Behind a robot's mast hangs a thin aluminium shelf, 508 mm wide and 427 mm deep, that can't carry its load alone. Design the support under it, to be welded to its underside.

Datums are the rail's rear face on the mast, the centre plane and the shelf's underside. The rail takes M6 slot nuts at x = ±24 mm. The load is 36 kg, whose centre can lie 306 mm behind the rail, in a 6.3 kg carrier whose own centre of mass lies 178 mm behind it. Support should reach out towards the shelf's rear corners, where pickers lean. Below, the robot's top cover leaves 45 mm under the shelf near the rail and more further back. Within the first 10 mm from the rail the part passes an opening 100 mm wide. Indoor use, seen by everyone. 2,000 are needed in a year.

With 45 mm of height the strength has to come from plates on edge. I bend one 8 mm plate of 5052 into a back and two arms. A welded bracket of three plates would put its seams just where the moment is greatest.

The back is 40 mm high with its flat 64 mm wide, and bolts to the rail with two M6 screws 12 mm below the shelf. Each side is bent by 60 degrees with a 12 mm inside radius, which still passes the 100 mm opening. The screw holes end 4.7 mm from the bends, and the opening leaves only 0.7 mm a side for a wider flat. Bending would pull holes cut in the blank oval, so these are drilled after it, from the rail's side, where the arms are out of the drill's way. The arms run 360 mm and end at x = 222, 326 mm behind the rail, near the rear corners.

At its root each arm carries about 69 N m. With 8 x 40² / 6 = 2,133 mm3 that makes 32 MPa, low enough beside welds. The moment falls towards the tip, so the lower edge rises until 12 mm of height is left. The upper edge stays straight for the weld to the shelf.

The model, in CadQuery:

```python
"""Shelf bracket, placed as in the robot: the rail's rear face is at y = -186, the shelf's underside at z = 452, and +y points to the rear."""

import math
import cadquery as cq


def polar(r, degrees):
    return r * math.cos(math.radians(degrees)), r * math.sin(math.radians(degrees))


def both_x(*points):
    """The points and their twins across the centre plane."""
    return [(side * p[0], *p[1:]) for p in points for side in (1, -1)]


CLEAR = {3: 3.4, 4: 4.5, 5: 5.5, 6: 6.6, 8: 9}  # clearance holes, ISO 273
MAST_BACK = -198
RAIL_T = 12
RAIL_SLOT_X = 24
RAIL_FACE = MAST_BACK + RAIL_T
SHELF_Z = 452
BRACKET_BOLTS = both_x((RAIL_SLOT_X, 440))
ARMS_T, ARMS_R, ARMS_X, ARMS_Z, ARMS_ANGLE, ARMS_L, ARMS_TIP = 8, 12, 32, 412, 60, 360, 12  # the bracket under the shelf


def across(y):
    """The plane at y, drawn in x and z; its normal is -y."""
    return cq.Workplane("XZ", origin=(0, y, 0))


back, height = RAIL_FACE + ARMS_T, SHELF_Z - ARMS_Z
hinge_y = back + ARMS_R

plate = across(back).center(0, ARMS_Z + height / 2).rect(2 * ARMS_X, height).extrude(ARMS_T)

bend = (
    cq.Workplane("YZ", origin=(ARMS_X, hinge_y, ARMS_Z + height / 2))
    .moveTo(-ARMS_R - ARMS_T / 2, 0)
    .rect(ARMS_T, height)
    .revolve(ARMS_ANGLE, (0, 0, 0), (0, 1, 0))
)

# the arm's plane: x along the arm, y up from the shelf's underside, normal to the outside
run_x, run_y = polar(1, ARMS_ANGLE)
arm_plane = cq.Plane(
    origin=(ARMS_X + ARMS_R * run_y, hinge_y - ARMS_R * run_x, SHELF_Z),
    xDir=(run_x, run_y, 0),
    normal=(run_y, -run_x, 0),
)
arm = (
    cq.Workplane(arm_plane)
    .polyline([(0, 0), (ARMS_L, 0), (ARMS_L, -ARMS_TIP), (30, -height), (0, -height)])
    .close()
    .extrude(ARMS_T)
)

side = bend.union(arm)
bracket = plate.union(side).union(side.mirror("YZ"))

# drilled after bending, which would pull them oval
holes = across(back).pushPoints(BRACKET_BOLTS).circle(CLEAR[6] / 2).extrude(ARMS_T)
result = bracket.cut(holes)
```
